It collects a robot vacuum's dirt: 0.3 litre or more, lifted out by hand with its filter. 100,000 a year. Datum: body centre on the ground; y ahead, z up, mm.

The well, open at the deck (z 51, flat out to radius 83), lies within radius 81.2, x ±71.4 and y −56.4 to 60.2. It stays outside radius 39.6 about (0,−65.3) and 29.6 about (±95.5,0). Its upright corners are rounded, to radius 6.4 at the top. Its walls lean in by 1°. Its floor is at z 13.5, but at 34 ahead of y 25.1, at 20.8 over 72.6x34.2 about (0,−1.7), and at 17.8 over 27.6x8.8 about (±81.3,−36.3).

Finger hollows, 22 wide at y 0, run from x ±63.5 to ±86, down to z 36.

Air riser, up to z 27: rear edge 52.6 long at y 2.5, front bowed 2.8, grown 3.9.

The filter lies on top at z 52.2; its hooks, 8 wide at (±68.6,0), catch under an edge at z 44.

The well is stepped over its neighbours, and the bin follows it 0.4 mm inside, which gives about 0.36 litre. The walls are 1.2 mm and lean by 1°, the chimney and the lips by 0.6°, so the whole tub draws from a two-part mould. PP is tough enough for a piece that is handled and knocked out every day.

The bin hangs on the deck by a flange that reaches 1.8 mm beyond its wall, so its floor needn't touch the well.

A chimney slips over the air riser with about 0.2 mm of play. It goes on to z 38, 11 mm above the riser, and dirt below that height can't fall back to the floor. Dirt above it can, so the bin is best emptied at half.

In the finger hollows two lips, 12 mm wide, hang down to z 44. The filter's hooks catch under them, and beside the hooks two fingers lift bin and filter together.

CAD program (CadQuery, mm):

```python
"""Dust bin. It hangs by its flange on the deck, and its chimney slips over the throat."""

import cadquery as cq

UNDERSIDE = 10
WALL = 1.8  # base, shell and lid
THIN = 1.5  # inner housings
DRAFT = 1
CORE_DRAFT = 0.6  # ribs, bosses and bores
PLAY = 0.2  # between mouldings
FLOOR = UNDERSIDE + WALL
IDLERS = [(side * 81.3, -36.3) for side in (1, -1)]
SLOT_Y, SLOT_CHORD, SLOT_RISE = 2.5, 52.6, 2.8
SLOT_R = 2.4
THROAT_Z = 15.8
THROAT_GASKET_SET = 2.1
RISER_R = SLOT_R + THIN
FAN = (0, -64)
SPIRAL_STEP = 2.6
DECK = 51
BIN_R, BIN_X, BIN_Y, BIN_NOTCH = 80.8, 71, (-56, 59.8), 40
WAIST_X, WAIST_R = 65.5, 30  # the bin is drawn in at the finger hollows
BIN_T, BIN_FLANGE, BIN_LOW, CHIMNEY_TOP = 1.2, 1.8, 13.9, 38
BIN_GAP, LINER_T = 0.4, 1.4  # the shell lines the bin's room all round
SHELF_Y, SHELF_Z, HUMP_SIZE, HUMP_Y = 24.7, 34.4, (73.4, 35), -1.7
HUMP_LOW = THROAT_Z + THIN + THROAT_GASKET_SET
HUMP_Z = HUMP_LOW + LINER_T + BIN_GAP
RELIEF_SIZE, RELIEF_Z = (28.4, 9.6), 18.2
BIN_TOP = DECK + BIN_T
CATCH_X, CATCH_W, CATCH_T, CATCH_LOW = 68.4, 12, 1.1, 44  # the lips by which the bin is lifted


def prism(outline, start, end, draft=DRAFT):
    """Extrudes an outline from one height to another, narrowing by its draft."""
    return cq.Workplane("XY", origin=(0, 0, start)).placeSketch(outline).extrude(end - start, taper=draft)


def oblong(size, *points, grow=0.0, corner=0.0):
    sketch = cq.Sketch().push(points or [(0, 0)]).rect(size[0] + 2 * grow, size[1] + 2 * grow).reset()
    if corner:
        sketch = sketch.vertices().fillet(corner).reset()
    return sketch


def slot_outline(r):
    """The suction slot: straight behind, bowed in front, with round ends."""
    wire = (
        cq.Workplane("XY")
        .moveTo(SLOT_CHORD / 2, SLOT_Y)
        .threePointArc((0, SLOT_Y + SLOT_RISE), (-SLOT_CHORD / 2, SLOT_Y))
        .close()
        .offset2D(r)
        .val()
    )
    return cq.Sketch().face(wire)


def bin_outline(grow=0.0):
    """The bin fills the deck's circle, less the room of the wheel hoods, gearbox, fan and fingers."""
    return (
        cq.Sketch()
        .circle(BIN_R + grow)
        .push([(0, sum(BIN_Y) / 2)])
        .rect(2 * (BIN_X + grow), BIN_Y[1] - BIN_Y[0] + 2 * grow, mode="i")
        .reset()
        .push([(0, FAN[1] - SPIRAL_STEP / 2)])
        .circle(BIN_NOTCH - grow, mode="s")
        .reset()
        .parray(WAIST_X + WAIST_R, 0, 360, 2)
        .circle(WAIST_R - grow, mode="s")
        .reset()
        .clean()
        .vertices()
        .fillet(6 + grow)
        .reset()
    )


def bin_body(inset=0.0):
    """The bin as a solid, stepped over the cell bay, the throat and the idlers' pins."""
    shelf = oblong((3 * BIN_R, BIN_R), (0, SHELF_Y + BIN_R / 2), grow=inset)
    hump = oblong(HUMP_SIZE, (0, HUMP_Y), grow=inset, corner=6 + inset)
    relief = oblong(RELIEF_SIZE, *IDLERS, grow=inset, corner=3 + inset)
    chimney = slot_outline(RISER_R + PLAY + inset)
    return (
        prism(bin_outline(-inset), BIN_TOP, BIN_LOW + inset)
        .cut(prism(shelf, FLOOR, SHELF_Z + inset))
        .cut(prism(hump, FLOOR, HUMP_Z + inset))
        .cut(prism(relief, FLOOR, RELIEF_Z + inset))
        .cut(prism(chimney, HUMP_Z, CHIMNEY_TOP, CORE_DRAFT))
    )


lips = [(side * (CATCH_X - CATCH_T / 2), 0) for side in (1, -1)]
tub = (
    bin_body()
    .union(prism(bin_outline(BIN_FLANGE), DECK, BIN_TOP, draft=0))
    .union(prism(oblong((2 * CATCH_X, CATCH_W)), DECK, BIN_TOP, draft=0))
    .union(prism(oblong((CATCH_T, CATCH_W), *lips), DECK, CATCH_LOW, draft=CORE_DRAFT))
    .cut(bin_body(BIN_T))
)

result = tub
```
